- Job: second reduction step of a servo, turning at up to 466 rpm with 0.05 N m at stall on 4.8 V, and at up to 582 rpm with 0.063 N m on 6 V
- Datum: axis of its fixed 1.2 mm steel pin, z = 0 on the post that the gear rests on
- Post: 3.2 mm across at the top, widening to 6.4 mm below z = -1.6
- Input: 10-tooth nylon pinion, module 0.3, shift +0.4, 9.0 mm away, z = -3.7 to -1.25; 5:1. The 15.6 mm wheel below it tops out at z = -3.7.
- Output: 31-tooth glass-filled nylon wheel, module 0.45, shift -0.45, on the same centre as the input, z = 3.0 to 6.0; 3.44:1
- That wheel's own 7.5 mm pinion fills z = -1.2 to 3.0
- Fixed boss over the pin at z = 6.1
- Greased, no service; dry to humid air
- 100,000 a year

This gear has to mesh below the top of the post that carries it, so it is built as a bell. A hollow, 6.9 mm across and 3.35 mm deep, drops over the 6.4 mm post and puts the wheel at the input pinion's level.

- Acetal slides well on steel and hardly swells, so the 1.22 mm bore can keep its 0.02 mm of play. It also differs from the nylon on both its mates.
- The wheel has 50 teeth, module 0.3, with a 1.7 mm face for 8.4 N at a 6 V stall.
- The drum is 8.8 mm across and passes the neighbouring pinion with 0.8 mm to spare. Its roof is 1.4 mm thick and carries the torque to a 5.6 mm hub.
- The pinion has nine teeth, module 0.45, for 31 N at the same stall. The gear's teeth then bear about 61 MPa at their roots, just under acetal's yield of about 65.
- Above the hollow the bore bears over 5.75 mm, nearly five pin diameters, which steadies the overhung wheel.
- The moulding gate sits in a shallow well under the wheel, so its stub cannot rub.

The part in build123d (millimetres):

```python
"""Second gear. Wheel, a drum that clears the post, and a hub and pinion that bear on the pin over their whole height.

z = 0 here is the wheel's underside, which lies at z = -3.3 in the brief, with 0.05 of end play over the post.
"""

from math import acos, cos, pi, radians, sin, tan
from build123d import *

FIRST_CENTRES = 9.0
DRAFT = 0.5
LEAD_IN, EDGE, INSIDE_R = 0.3, 0.2, 0.3
PAD_Z = 22.05
NOSE_Z = 26.8
PRESSURE_ANGLE = 20
MESH_2 = (0.3, (10, 0.4, 0.95, 0.3), (50, -0.4, 1, 0.2), FIRST_CENTRES, 0.05)
MESH_3 = (0.45, (9, 0.45, 0.9, 0.3), (31, -0.45, 1, 0.2), FIRST_CENTRES, 0.04)
GEAR_GAP = 0.4  # between overlapping wheels; their end floats take half of it at most
END_PLAY = 0.05
FACE_1, FACE_2, FACE_3, FACE_4 = 1.0, 1.7, 3.0, 3.8
WHEEL_1_Z = PAD_Z + END_PLAY
WHEEL_2_Z = WHEEL_1_Z + FACE_1 + GEAR_GAP
WHEEL_4_Z = WHEEL_2_Z + FACE_2 + GEAR_GAP
WHEEL_3_Z = WHEEL_4_Z + FACE_4 + GEAR_GAP
GEAR_TOP_Z = WHEEL_3_Z + FACE_3
DRUM_D, DRUM_BORE, DRUM_ROOF, DRUM_HUB_D = 8.8, 6.9, 1.4, 5.6
GATE_WELL_D = 2.0
GATE_WELL_H = 0.2
SECOND_GATE_X = 5.0
SHORT_PIN_D = 1.2
PIN_RUN_PLAY = 0.02
MODULE, PINION, WHEEL, CENTRES, BACKLASH = range(5)
UP = (Align.CENTER, Align.CENTER, Align.MIN)
DOWN = (Align.CENTER, Align.CENTER, Align.MAX)


def level(z):
    return Plane.XY.offset(z)


def tip_radius(mesh, member):
    count, shift, addendum, _ = mesh[member]
    return mesh[MODULE] * (count / 2 + addendum + shift)


def teeth(mesh, member):
    """The outline of a mesh's pinion or wheel, with one tooth on +x; each root is one arc, tangent to both its flanks."""
    module, (count, shift, _, root_play) = mesh[MODULE], mesh[member]
    alpha, pitch = radians(PRESSURE_ANGLE), 2 * pi / count
    base, tip = module * count / 2 * cos(alpha), tip_radius(mesh, member)
    root = mesh[CENTRES] - tip_radius(mesh, WHEEL if member == PINION else PINION) - root_play * module
    half_at_base = (pi / 2 + 2 * shift * tan(alpha) - mesh[BACKLASH] / 2 / module) / count + tan(alpha) - alpha
    slope = lambda r: acos(min(base / r, 1))
    half = lambda r: half_at_base - tan(slope(r)) + slope(r)
    foot = root
    for _ in range(12):
        gap = pitch / 2 - half(foot)
        foot = root / (cos(gap) - sin(gap) * tan(pi / 4 - (slope(foot) + gap) / 2))
    radii = [foot + (tip - foot) * (k / 5) ** 1.5 for k in range(6)]
    point = lambda r, angle: (r * cos(angle), r * sin(angle))
    with BuildSketch() as sketch:
        with BuildLine():
            for k in range(count):
                rise, fall = ([point(r, k * pitch + side * half(r)) for r in radii] for side in (-1, 1))
                Spline(rise)
                ThreePointArc(rise[-1], point(tip, k * pitch), fall[-1])
                Spline(fall[::-1])
                ThreePointArc(fall[0], point(root, (k + 0.5) * pitch), point(foot, (k + 1) * pitch - half(foot)))
        make_face()
    return sketch.sketch


def lead_in(diameter, size=LEAD_IN):
    """A cone that chamfers a hole's mouth at z = 0, the hole running down."""
    with BuildPart() as cone:
        Cone(diameter / 2, diameter / 2 + size, size, align=DOWN)
    return cone.part


bore = SHORT_PIN_D + PIN_RUN_PLAY
wheel, pinion, mouth = teeth(MESH_2, WHEEL), teeth(MESH_3, PINION), lead_in(bore, EDGE)
hollow_h, hub_h, height = (z - WHEEL_2_Z for z in (NOSE_Z + END_PLAY, WHEEL_3_Z - GEAR_GAP, GEAR_TOP_Z))
with BuildPart() as part:
    with BuildSketch():
        add(wheel)
    extrude(amount=FACE_2)
    for diameter, top in ((DRUM_D, hollow_h + DRUM_ROOF), (DRUM_HUB_D, hub_h)):
        with BuildSketch(level(FACE_2)):
            Circle(diameter / 2)
        extrude(amount=top - FACE_2, taper=DRAFT)
    with BuildSketch(level(hub_h)):
        add(pinion)
    extrude(amount=height - hub_h)
    with BuildSketch():
        Circle(DRUM_BORE / 2)
    extrude(amount=hollow_h, taper=DRAFT, mode=Mode.SUBTRACT)
    fillet(part.edges().filter_by_position(Axis.Z, hollow_h - END_PLAY, hollow_h + DRUM_ROOF + END_PLAY).filter_by(Plane.XY), INSIDE_R)
    Cylinder(bore / 2, height, align=UP, mode=Mode.SUBTRACT)
    with Locations((0, 0, hollow_h)):
        add(mouth, rotation=(180, 0, 0), mode=Mode.SUBTRACT)
    with Locations((SECOND_GATE_X, 0)):
        Cone(GATE_WELL_D / 2, GATE_WELL_D / 2 - GATE_WELL_H, GATE_WELL_H, align=UP, mode=Mode.SUBTRACT)

result = part.part
```
